At the rear of a patch panel, this block holds a row of 24 forked contacts and guides 22 to 26 AWG insulated wires onto them under a 110 punch-down tool, which strikes with 130 N and trims the wire. Heights are from the circuit board it stands on: each contact is 0.4 mm thick and 2.9 mm wide, with shoulders at 1.5 mm, barbs 3.14 mm wide up to 3.9 mm, a fork slot from 8.4 to 12.1 mm and its top at 13.2 mm; a 0.7 mm wide tail goes down into the board. Contacts stand 3.81 mm apart in a pair, pairs 7.75 mm apart, and the row passes through a cover's opening of 95.5 x 5.7 mm. The plastic must be V-0; 800,000 are needed a year.

The wire has to be held, stopped at the right depth and backed for the cut, all by one moulding in ivory PC V0.

Towers rise on both sides of each contact. The slot between them is 2 mm wide at the top, to catch the wire, and narrows to 0.8 mm, to grip its insulation. Its floor at 10.5 mm stops the wire inside the fork's slot. The towers are 3.5 mm thick on a foot of 5.2 mm, which leaves a ledge on which the tool trims the wire. A point at 17.1 mm splits each twisted pair.

Each contact drops into a pocket from above. A 1.5 mm seat carries its shoulders, so that once the tail is soldered the contact holds the block down. From there to 4.5 mm the pocket is 3.0 x 0.4 mm and grips the barbs; above, it widens to 0.7 mm so that the fork can spread. All pockets lie along the mould's pull.

The model, in CadQuery:

```python
"""Punch-down block. A row of twelve pairs, two behind each port. A pointed tower splits each pair."""

from math import radians, tan
import cadquery as cq

DRAFT, PLAY = 0.5, 0.25
PORTS = 6
PORT_PITCH = 15.5
WIRE_PITCH = 3.81
BLOCK_L, BLOCK_H, BLOCK_W, TOWER_W, TOWER_TIP = 95, 17.1, 5.2, 3.5, 1.4
WIRE_SLOT, WIRE_FLOOR, TOWER_THROAT, TOWER_H = 0.8, 10.5, 13.6, 15.3
SEAT_H, GRIP_H, POCKET = 1.5, 4.5, (3, 0.7)      # a blade's shoulders stand on the seat, so its soldered tail holds the block down
BLADE_T = 0.4
BLADE_TAIL = 0.7


def spaced(count, pitch):
    return [(i - (count - 1) / 2) * pitch for i in range(count)]


PAIR_XS = spaced(2 * PORTS, PORT_PITCH / 2)
WIRE_XS = [pair + wire for pair in PAIR_XS for wire in spaced(2, WIRE_PITCH)]


def at_depth(y):
    """The plane at height y above the circuit board, whose surface is y = 0. Its normal points down to the board."""
    return cq.Workplane("XZ", origin=(0, y, 0))


def symmetric(half):
    """Corners of the +x half, followed by their mirror image."""
    return half + [(-x, y) for x, y in reversed(half)]


lean, slot = tan(radians(DRAFT)), WIRE_SLOT / 2
notch = [(slot + 0.6, TOWER_H), (slot + 0.05, TOWER_THROAT), (slot, WIRE_FLOOR), (-slot, WIRE_FLOOR), (-slot - 0.05, TOWER_THROAT)]
pair = symmetric([(WIRE_PITCH / 2 + x, y) for x, y in notch] + [(0.3, BLOCK_H)])
towers = [(middle + x, y) for middle in PAIR_XS[::-1] if middle > 0 for x, y in pair]
block = (
    cq.Workplane("XY")
    .polyline(symmetric([(BLOCK_L / 2, 0), (BLOCK_L / 2 - TOWER_H * lean, TOWER_H), *towers]))
    .close()
    .extrude(BLOCK_W / 2, both=True)
)

# the tool trims the wire on the ledge beside the towers
section = (
    cq.Workplane("ZY")
    .polyline(symmetric([(BLOCK_W / 2, 0), (BLOCK_W / 2 - WIRE_FLOOR * lean, WIRE_FLOOR), (TOWER_W / 2, WIRE_FLOOR),
                         (TOWER_W / 2 - (TOWER_H - WIRE_FLOOR) * lean, TOWER_H), (TOWER_TIP / 2, BLOCK_H)]))
    .close()
    .extrude(BLOCK_L, both=True)
)
block = block.intersect(section)

seat = at_depth(SEAT_H).rect(BLADE_TAIL + PLAY, BLADE_T).extrude(SEAT_H)  # the tail passes through the seat
grip = at_depth(GRIP_H).rect(POCKET[0], BLADE_T).extrude(GRIP_H - SEAT_H)  # grips the blade's barbs
spread = 2 * BLOCK_H * lean
pocket = (  # its legs spread here
    at_depth(GRIP_H)
    .rect(*POCKET)
    .workplane(offset=-BLOCK_H)
    .rect(POCKET[0] + spread, POCKET[1] + spread)
    .loft(ruled=True)
)
for tool in (seat, grip, pocket):
    cutter = tool.val()
    block = block.cut(
        cq.Workplane("XY")
        .pushPoints([(x, 0) for x in WIRE_XS])
        .eachpoint(lambda loc: cutter.moved(loc))
    )

result = block
```
